- The front of a feed wagon is upright at the bottom and leans back at the top. This part carries the leaning half on each side, with its sheet hood and the control cabinet on it.
- Datum: the bend in the front face, 1,372 mm above the floor. The slope leans back 29° from there.
- Below stands a 60 x 40 mm post, 60 across the wagon, mitred at half the angle. Front faces must run on into each other.
- The top has to finish level, at 1,992 mm above the floor.
- The hood is held from the outer side by two M8 screws, 30 and 600 mm up the slope and 20 mm behind the front face.
- A 3 mm side sheet lies against the inner face.
- Hood and cabinet weigh about 70 kg together, centred 0.3 m ahead of the slope; each side takes half.
- Needed: 120 a year, for a damp barn.

Half the weight at 0.3 m is 35 × 9.81 × 0.3 = 103 Nm, bending the part fore and aft. A 60 x 40 x 2 tube in S235, with the 40 mm side in that direction, has about 5.1 cm³ and works at 20 MPa. The outside size follows the post below, so the mitre closes all round.

The lower end is sawn at 14.5°, half of 29°. The upper end is sawn at 29°, which makes it level once the tube leans. Along the front edge the tube measures 620 / cos 29° = 709 mm.

The hood's screws need threads that can be reached from outside, so they go into M8 rivet nuts in 11 mm holes. I drill those holes through both side walls. The right and left pieces are then identical, and the spare hole is covered by the side sheet. The tube is welded to post and sheet, then painted.

The part in FreeCAD (millimetres):

```python
"""Raker. Z runs up the slope, and the front face looks to -Y. The origin is on the tube's centre line, 20 mm square behind the bend in the front face. Mitred to the post and cut level at the top."""

import math
import FreeCAD as App
import Part
from FreeCAD import Vector

rivet_nut_sizes = {4: (6, 10, 5), 5: (7, 11, 5), 6: (9, 13, 6), 8: (11, 15, 6)}  # as set, by thread: hole, length, depth at which the thread starts
rivet_nut_hole = rivet_nut_sizes[8][0]
rib_depth = 60
rib_w = 40
rim_z = 2000
nose_z = 1372
lean = 29
rib_top = rim_z - 8
cos_lean, tan_lean = (f(math.radians(lean)) for f in (math.cos, math.tan))
hood_pivots = (30, 600)
light_wall = 2


def rounded_bar(a, b, width, height, radius):
    """A bar along Z from a to b, centred on the axis, with its long edges rounded."""
    bar = Part.makeBox(width, height, b - a, Vector(-width / 2, -height / 2, a))
    return bar.makeFillet(radius, [e for e in bar.Edges if e.BoundBox.ZLength > (b - a) / 2])


def box_tube(a, b, width, height, wall):
    outer = rounded_bar(a, b, width, height, 2 * wall)
    inner = rounded_bar(a, b, width - 2 * wall, height - 2 * wall, wall)
    return outer.cut(inner)


top, rise, run = (rib_top - nose_z) / cos_lean, rib_w * math.tan(math.radians(lean / 2)), rib_w * tan_lean
tube = box_tube(-5, top + rib_w, rib_depth, rib_w, light_wall)

corners = [(-1.5 * rib_w, -rise), (1.5 * rib_w, 2 * rise), (1.5 * rib_w, top + 2 * run), (-1.5 * rib_w, top - run)]
points = [Vector(-rib_depth, y, z) for y, z in corners]
side = Part.Face(Part.makePolygon(points + points[:1]))
raker = tube.common(side.extrude(Vector(2 * rib_depth, 0, 0)))

holes = [Part.makeCylinder(rivet_nut_hole / 2, 2 * rib_depth, Vector(-rib_depth, 0, z), Vector(1, 0, 0)) for z in hood_pivots]
result = raker.cut(holes)
Part.show(result)
```
